- Slides down a pipette's shaft and pushes the used tip off its cone.
- Depths are below the lower face of the collar that drives it. The collar is 22 mm across, with an M19 × 1 internal thread 6.5 mm deep.
- Stroke: 6 mm down, 20 N. The spring returns it.
- Tip: rim at depth 70, 5.2 mm inside and 7 mm outside. At rest the part must stand clear of it, then move it at least 4 mm.
- Shaft inside: 9.6 mm across at depth 0.5, 8.2 at 22, 5.45 at 67, then narrowing 0.07 mm per mm. No rubbing.
- The pipette must reach the bottom of a test tube of 14 mm bore, whose mouth then stands at depth 20.
- Users take the part off by hand, without tools, to clean the shaft.
- Sample vapour, 70% ethanol, steam at 121 °C.
- 50,000 a year.

Reaching into the tube and catching the tip's narrow rim give this sleeve its long taper. It is moulded in PP, which stands steam and ethanol, over one core that runs right through.

**Lower end.** It stops at depth 68.1, so 1.9 mm is free and the other 4.1 mm moves the tip. The 5.8 mm bore clears the shaft by 0.4 mm across, 0.2 mm a side, yet is smaller than the tip's 7 mm rim. They meet on π/4 × (7² − 5.8²) = 12 mm², at 20/12 = 1.7 MPa.

**Taper.** The outside grows from 7.5 to 12.5 mm at depth 5.3. At the tube's mouth it is 11.3 mm, which leaves 2.7 mm across. The inside follows the shaft. The wall is 0.85 mm at the end and about 1.25 mm at the neck.

**Top.** Above the neck it flares to 22 mm, flush with the collar. A threaded spigot 5.5 mm long ends 1 mm short of the thread's depth, so the shoulder seats first and fixes the length.

The part in OpenSCAD (millimetres):

```openscad
// Ejector sleeve. It stands on its lower end, at z = 0; the collar's lower face, from which depths count, is at z = rim = 68.1.
// Constants ending in _H, and COLLAR_TOP, are heights from the foot of the pipette's handle, 23 mm above that face.

$fn = 96;

DRAFT = 0.6;
SLOPE = tan(DRAFT);
GATE_ROOM = 0.6;
FLOOR_H = 9;
FLOOR_T = 2;
COLLAR_H = -23;
COLLAR_TOP = FLOOR_H - FLOOR_T - GATE_ROOM;
COLLAR_D = 22.6;
SLEEVE_H = -91.1;
SLEEVE_END_D = 7.5;
SLEEVE_BORE = 5.8;
NECK_H = -28.3;
NECK_D = 12.5;
SLEEVE_THREAD = 19;
SPIGOT_L = 5.5;
FILLET_R = 1.8;

rim = COLLAR_H - SLEEVE_H;
neck = NECK_H - SLEEVE_H;
rim_d = COLLAR_D - 2 * SLOPE * (COLLAR_TOP - COLLAR_H);

// Arc of radius r that rounds corner p between its neighbours a and b
function fillet(a, p, b, r, steps = 16) =
    let (
        u = (a - p) / norm(a - p),
        v = (b - p) / norm(b - p),
        half = acos(u * v) / 2,
        mid = (u + v) / norm(u + v),
        centre = p + mid * r / sin(half),
        turn = sign(u[1] * v[0] - u[0] * v[1]),
        facing = atan2(-mid[1], -mid[0])
    )
    [for (i = [0 : steps])
        let (t = facing + turn * (90 - half) * (2 * i / steps - 1))
        centre + r * [cos(t), sin(t)]];

module wall() {
    end_corner = [SLEEVE_END_D / 2, 0];
    neck_corner = [NECK_D / 2, neck];
    rim_corner = [rim_d / 2, rim - 1.8];
    rim_top = [rim_d / 2, rim];

    polygon(concat(
        [[SLEEVE_BORE / 2, 0], end_corner],
        fillet(end_corner, neck_corner, rim_corner, FILLET_R),
        fillet(neck_corner, rim_corner, rim_top, FILLET_R),
        [
            rim_top,
            [SLEEVE_THREAD / 2, rim],
            [SLEEVE_THREAD / 2, rim + SPIGOT_L],
            [(SLEEVE_THREAD - 3) / 2, rim + SPIGOT_L],
            [(SLEEVE_THREAD - 3.2) / 2, rim - 1],
            [(NECK_D - 2.4) / 2, neck + 1.5]
        ]
    ));
}

module sleeve() {
    rotate_extrude() wall();
}

sleeve();
```
